- Brings the light of a red and green LED to the front of a phone stand's column, where the user reads its state from across a desk.
- Datum: the floor of a countersink in the column's wall, 0.8 mm below the outer surface and 3.3 mm across.
- A hole of 2.6 mm runs on behind it through 1.2 mm of wall. Its size scatters from shot to shot.
- The LED's board lies square to the hole, 16.8 mm behind the datum. Keep at least 1.5 mm free in front of it.
- Put in from outside as a last step, it must stay in by itself.
- Up to about 55 °C inside.
- 100,000 a year.

Clear polycarbonate carries the light and stands 55 °C with ease. The rod reaches 15 mm inward, which leaves 1.8 mm to the board for the LED.

Holding it is the harder part, because a plain round fit in a hole that scatters would be loose in one tube and crack the next. The rod itself is therefore only 2.4 mm at the wall, and four small ribs reach out to 2.7 mm. They crush by 0.05 mm a side in a 2.6 mm hole and take up the difference. The ribs are full for 1.5 mm, more than the wall's depth, then taper over another 1 mm to start the push.

A 3 mm collar stops the rod on the countersink's floor. Its bevelled front stands about 0.2 mm proud of the column, so it can be seen from the side.

A polished mould parted along the rod, gated at the collar, keeps the LED's end clean.

The model, in build123d:

```python
"""Light pipe. Its collar seats at z = 0; the rod runs toward the LED along -z. Four crush ribs take up the scatter of its hole."""

import math
from build123d import *

DRAFT = 0.6  # degrees
LIGHT_D = 2.6
PIPE_L, PIPE_RIB_D, PIPE_PRESS = 15, 0.5, 0.1


def figure(plane, *points):
    """A closed polygon on a plane."""
    with BuildSketch(plane) as sketch:
        with BuildLine():
            Polyline(*points, close=True)
        make_face()
    return sketch.sketch


def peg(at, way, d, length, draft=DRAFT):
    """A boss or a core pin that narrows from its root."""
    plane = Plane(origin=at, z_dir=way)
    if not draft:
        return Solid.make_cylinder(d / 2, length, plane)
    return Solid.make_cone(d / 2, d / 2 - length * math.tan(math.radians(draft)), length, plane)


r, rib = LIGHT_D / 2, (LIGHT_D + PIPE_PRESS - PIPE_RIB_D) / 2
with BuildPart() as pipe:
    revolve(figure(Plane.XZ, (0, -PIPE_L), (r - 0.25, -PIPE_L), (r - 0.1, 0), (r + 0.2, 0), (r + 0.2, 0.7), (r - 0.3, 1), (0, 1)), Axis.Z)
    with PolarLocations(rib, 4):
        add(peg((0, 0, 0), (0, 0, -1), PIPE_RIB_D, 1.5, 0))
        add(peg((0, 0, -1.5), (0, 0, -1), PIPE_RIB_D, 1, 11))

result = pipe.part
```
